- Hangs from a gimbal's pan slide, carries the roll motor at its foot and houses the gimbal controller.
- Datum: roll axis and the post's front face; heights from the axis.
- Roll motor barrel on the front: 53 across, 12 mm spigot. Four M3 on a 22 mm square come from inside the post. A lead enters at height 18.5.
- Slide's end face, on the front: M4 threads at heights 157 and 177.5, with leads between them at 167.5.
- Controller: board 31 × 55 with M2.5 holes 24 apart, at heights 86 and 134. It needs air.
- A flat 1.2 mm metal cover closes the back.
- A receiver lead enters from the front, and the tilt motor's leads leave on the left.
- Load: 1.8 kg, centred 170 mm ahead, up to 7 g in a landing. Twist shows in the picture.
- 40 a year.

Twist matters more than strength here, so the post is a box. It is hollowed from the back, leaving a 2.5 mm front and 2 mm sides, 40 wide and 34 deep. Left open, such a channel has a twist constant of about 400 mm⁴; with the cover acting fully it is about 80,000. Eight M2.5 threads, spread down both sides, make the cover work as the fourth wall.

The foot widens to a 53 mm round that backs the motor's barrel. At 1 g the load makes 3.0 N m, or at most 146 N on the lower of the two slide screws, which are 20.5 mm apart; a 7 g landing makes about 1,020 N, which M4 carries.

Two ledges 4 mm high hold the controller off the front wall. Five slots low on the left side let air in, and a 10 mm hole above them takes the leads' grommet. With those five alone, all below the controller, warm air would stay round the board, so three more slots of 14 × 3.4 mm in the left side, at heights 158.5, 164 and 169.5, let it out. They stand closer together than the lower five, to fit between the lobes of the cover's screws.

I mill it from solid 6061. Nearly all the work is from back and front, with 5 mm corners.

The part in CadQuery (millimetres):

```python
"""Gimbal post. The roll axis is z, pointing forward from the front face at z = 0; y is up."""

from math import sqrt
import cadquery as cq

PITCH = {2.5: 0.45, 3: 0.5, 4: 0.7, 5: 0.8, 6: 1, 6.35: 1.27}
CLEAR = {2.5: 2.8, 3: 3.3, 4: 4.4}
RUN_OUT = 3  # pitches of plain hole under a blind thread
ROLL_Z = 110
DRIVE_SQUARE = 22
DRIVE_LEAD_R = 18.5
BARREL_D = 53
LEAD_HOLE = 6
MILL_R = 5
PAN_LOW_Z = 261
PAN_BEAM_H = 33
PAN_PORT_D = 9
PAN_PORT_Z = 16.5
PAN_POST_SCREW_Z = (6, 26.5)
LOBE_R = 22.5
LOBE_D = 8
COLUMN_W = 40
COLUMN_T = 34
COLUMN_H = PAN_LOW_Z + PAN_BEAM_H - ROLL_Z
COLUMN_WALL, COLUMN_WEB, LEDGE_H, LEDGE_W, LEDGE_Z, LEDGE_SCREW_Y = 2, 2.5, 4, 6, (86, 134), 12
COLUMN_LOBE_D = 6
COLUMN_LOBE_Z = (57.5, 149.5)
COLUMN_GROMMET, COLUMN_GROMMET_D = (-11, 71), 10
VENT, VENT_X, VENT_Z = (14, 3.4), -12, [24 + 6.5 * k for k in range(5)] + [158.5 + 5.5 * k for k in range(3)]  # air enters below the controller and leaves above it
RECEIVER_PORT = (-12, 34)
COLUMN_PORT_D = 5
ROLL_SPIGOT_D = 12


def square(side):
    return [(x * side / 2, y * side / 2) for x, y in ((1, 1), (-1, 1), (-1, -1), (1, -1))]


DRIVE_HOLES = square(DRIVE_SQUARE)
COLUMN_END_SCREWS = [(s * x, y) for x, y in ((LOBE_R, 0), ((COLUMN_W - LOBE_D) / 2, COLUMN_H - LOBE_D / 2)) for s in (1, -1)]
COLUMN_SIDE_SCREWS = [(s * (COLUMN_W - COLUMN_LOBE_D) / 2, y) for y in COLUMN_LOBE_Z for s in (1, -1)]
COLUMN_COVER_SCREWS = COLUMN_END_SCREWS + COLUMN_SIDE_SCREWS
COLUMN_TOP_SCREWS = [(0, z + PAN_LOW_Z - ROLL_Z) for z in PAN_POST_SCREW_Z]
COLUMN_TOP_PORT = (0, PAN_PORT_Z + PAN_LOW_Z - ROLL_Z)
CONTROLLER_SCREWS = [(s * LEDGE_SCREW_Y, z) for s in (1, -1) for z in LEDGE_Z]


def pins(points, d, depth, z=0):
    """Round cutters that start at height z."""
    return cq.Workplane("XY", origin=(0, 0, z)).pushPoints(points).circle(d / 2).extrude(depth)


def keyhole(width, length, r, z=0):
    """The outline of a barrel's circle with a straight beam."""
    x, y = width / 2, sqrt(r**2 - (width / 2) ** 2)
    return (
        cq.Workplane("XY", origin=(0, 0, z))
        .moveTo(x, y)
        .lineTo(x, length)
        .lineTo(-x, length)
        .lineTo(-x, y)
        .threePointArc((0, -r), (x, y))
        .close()
    )


post = (
    keyhole(COLUMN_W, COLUMN_H, BARREL_D / 2)
    .extrude(-COLUMN_T)
    .edges("|Z")
    .edges("<Y")
    .fillet(1.4 * MILL_R)
)

lobes = (
    cq.Workplane("XY", origin=(0, 0, -COLUMN_WEB))
    .pushPoints([p for p in COLUMN_END_SCREWS if p[0] > 0])
    .circle(LOBE_D / 2)
    .pushPoints([p for p in COLUMN_SIDE_SCREWS if p[0] > 0])
    .circle(COLUMN_LOBE_D / 2)
    .extrude(COLUMN_WEB - COLUMN_T)
    .mirror("YZ", union=True)
)
room = (
    keyhole(COLUMN_W - 2 * COLUMN_WALL, COLUMN_H - COLUMN_WALL, BARREL_D / 2 - COLUMN_WALL, -COLUMN_WEB)
    .extrude(COLUMN_WEB - COLUMN_T)
    .cut(lobes)
    .edges("|Z")
    .fillet(MILL_R)
)
post = post.cut(room)

# for the controller
x, y = COLUMN_W / 2 - COLUMN_WALL, LEDGE_W / 2
m = MILL_R * (1 - sqrt(0.5))
ledge = (
    cq.Workplane("XY", origin=(0, 0, -COLUMN_WEB))
    .moveTo(x, -y - MILL_R)
    .lineTo(x, y + MILL_R)
    .threePointArc((x - m, y + m), (x - MILL_R, y))
    .lineTo(-x + MILL_R, y)
    .threePointArc((-x + m, y + m), (-x, y + MILL_R))
    .lineTo(-x, -y - MILL_R)
    .threePointArc((-x + m, -y - m), (-x + MILL_R, -y))
    .lineTo(x - MILL_R, -y)
    .threePointArc((x - m, -y - m), (x, -y - MILL_R))
    .close()
    .extrude(-LEDGE_H)
)
for z in LEDGE_Z:
    post = post.union(ledge.translate((0, z, 0)))

for points, d in (
    ([(0, 0)], ROLL_SPIGOT_D),
    (DRIVE_HOLES, CLEAR[3]),
    (COLUMN_TOP_SCREWS, CLEAR[4]),
    ([(0, DRIVE_LEAD_R)], LEAD_HOLE),
    ([COLUMN_TOP_PORT], PAN_PORT_D),
    ([RECEIVER_PORT], COLUMN_PORT_D),
    (CONTROLLER_SCREWS, 2.5),
):
    post = post.cut(pins(points, d, -COLUMN_WEB - LEDGE_H))

# blind threads for the cover
post = post.cut(pins(COLUMN_COVER_SCREWS, 2.5, 6, -COLUMN_T))
post = post.cut(pins(COLUMN_COVER_SCREWS, 2.5 - PITCH[2.5], 6 + RUN_OUT * PITCH[2.5], -COLUMN_T))

side = cq.Plane(origin=(COLUMN_W / 2, 0, 0), xDir=(0, 0, 1), normal=(-1, 0, 0))
vents = (
    cq.Workplane(side)
    .pushPoints([(VENT_X, z) for z in VENT_Z])
    .slot2D(*VENT)
    .extrude(COLUMN_WALL + 0.3)
)
grommet = (
    cq.Workplane(side)
    .pushPoints([COLUMN_GROMMET])
    .circle(COLUMN_GROMMET_D / 2)
    .extrude(COLUMN_WALL + 0.3)
)
post = post.cut(vents).cut(grommet)

result = post
```
